- Connects a vacuum pump's exhaust to the backing line.
- Outer end: KF40 flange, Ø55, recess Ø41.2 × 2.5, rim 3 thick, back face sloped 15°. A standard clamp closes round it.
- Inner end: a flat on the pump's base, 68 wide, reaching 29 below and 28 above the port's axis.
- In the flat: a bore of Ø36 with a recess Ø43 × 1.9 for an O-ring of 2.5 cord, and four M5 threads on a 40 mm square.
- The screws are 14 long under a 5 mm head and have to go in behind the flange.
- Process gas inside at a few mbar, air outside.
- 400 a year.

The stub is turned from stainless steel 304, which bears the process gas without plating. Its inner plate is then milled to a 54 mm square that fits the flat; the corners keep the turned Ø74. The plate is 5 mm thick.

A spigot of Ø35.8, 4 mm long, centres the stub in the base. The plate closes metal to metal over the O-ring, which squeezes it by 24%.

The tube is Ø36 outside and Ø32 inside. One bar outside puts only 0.1 × 18 / 2 = 0.9 MPa into its 2 mm wall, so handling and turning set the thickness.

Length is what the screws ask for. At 45 mm from the base to the flange's face, 34 mm of plain tube remains between plate and flange. A screw 19 mm long over its head goes in there from the side, and the clamp has room as well.

The model, in build123d:

```python
"""Foreline stub."""

from math import radians, tan
from build123d import *

METRIC = {3: (0.5, 5.5, 2.5, 3.4), 4: (0.7, 7, 3, 4.5), 5: (0.8, 8.5, 4, 5.5), 6: (1, 10, 5, 6.6), 8: (1.25, 13, 6, 9)}
foreline = (270, 54, 36, 54, 40, 5)
plate_t = 5
port_spigot = 4
kf40 = (55, 41.2, 32, 45)
kf_rim = 3
kf_recess = 2.5
kf_taper = 15


def turned(section):
    with BuildPart() as body:
        with BuildSketch(Plane.XZ):
            with BuildLine():
                Polyline(section, close=True)
            make_face()
        revolve(axis=Axis.Z)
    return body.part


def stub_section(port, kf):
    """Outside and inside of a clamp-flange stub, before its plate is squared; z = 0 lies on the base."""
    tube, corner, (flange, recess, bore, length) = port[2] / 2, round(port[3] * 0.68), kf
    back = length - kf_rim - (flange / 2 - tube) * tan(radians(kf_taper))
    return ([(tube - 0.1, -port_spigot), (tube - 0.1, 0), (corner, 0), (corner, plate_t), (tube, plate_t), (tube, back),
             (flange / 2, length - kf_rim), (flange / 2, length)],
            [(bore / 2, -port_spigot), (bore / 2, length - kf_recess), (recess / 2, length - kf_recess), (recess / 2, length)])


port = foreline
kf = kf40

outside, inside = stub_section(port, kf)
plate, square, screw = port[3:]
with BuildPart() as stub:
    add(turned(outside + inside[::-1]))
    with BuildSketch():
        Circle(plate)
        Rectangle(plate, plate, mode=Mode.SUBTRACT)
        with GridLocations(square, square, 2, 2):
            Circle(METRIC[screw][3] / 2)
    extrude(amount=plate_t, mode=Mode.SUBTRACT)

result = stub.part
```
